The output end of a toy motor has to be held at an exact height over a gear. This piece does it, standing across the motor between two side walls. Datum: the motor's axis, at the face of the motor's can.

- Motor: round boss, 6.1 mm across and 1.6 long, with a 2 mm shaft through it.
- A worm of 7 mm diameter goes on the shaft afterwards, starting 3.4 mm from the can.
- Side walls: 20.3 mm apart, 2.5 thick, each with an upright slot of 2.7 x 8.05 mm, centred 1.25 from the can at axis height.
- Gear: 26 mm across, its centre 12.4 mm from the can and 15.62 below the axis. It must not touch.
- Deck: 10.38 mm above the axis.
- Forces: 1.6 N along the shaft, 0.7 N across it.
- Quantity: 40,000 a year, two per car.

Position matters here, not strength: the forces are below 2 N, but any play moves the worm against its gear. The hole is 6.15 mm for the 6.1 mm boss, and the 8 mm tabs have 0.05 mm in their slots. A laser holds these in 2.5 mm basswood plywood, and the soft wood gives where a cut comes out tight.

The gear limits the height. At 12 mm, the plate's lower rear edge is 13.8 mm from the gear's centre, 0.8 mm clear of the 13 mm tips. A plate 14 mm high would leave about 0.1 mm. The 12 mm still gives 2.9 mm of wood above and below the hole.

At 2.5 mm thick the plate covers the boss and ends 0.9 mm short of the worm. The worm is wider than the hole, so the plate has to go on first.

The model, in build123d:

```python
"""Shaft plate."""

from build123d import *

PLY = 2.5
PUSH_FIT = 0.05  # play of the motor's boss in its hole; the soft wood gives where a cut comes out tight
TAB = 8
TAB_LEAD = 0.3  # lead-in on the corners of every tab
MOTOR_D = 20.1
MOTOR_BOSS_D = 6.1
MOTOR_PLAY = 0.2
FRAME_GAP = MOTOR_D + MOTOR_PLAY
SHAFT_PLATE_H = 12  # clears the worm wheel


def tab(width, length=PLY):
    """A tab that stands on the x axis, with its lead-ins."""
    with BuildSketch(mode=Mode.PRIVATE) as outline:
        Rectangle(width, length, align=(Align.CENTER, Align.MIN))
        chamfer(outline.vertices().group_by(Axis.Y)[-1], TAB_LEAD)
    return outline.sketch


def cross_plate_outline(span, height, tab_width=TAB):
    """A plate that stands between two others, with a tab in each."""
    with BuildSketch(mode=Mode.PRIVATE) as outline:
        Rectangle(span, height)
        with PolarLocations(span / 2, 2):
            add(tab(tab_width), rotation=-90)
    return outline.sketch


with BuildPart() as plate:
    with BuildSketch():
        add(cross_plate_outline(FRAME_GAP, SHAFT_PLATE_H))
        Circle((MOTOR_BOSS_D + PUSH_FIT) / 2, mode=Mode.SUBTRACT)
    extrude(amount=PLY)

result = plate.part
```
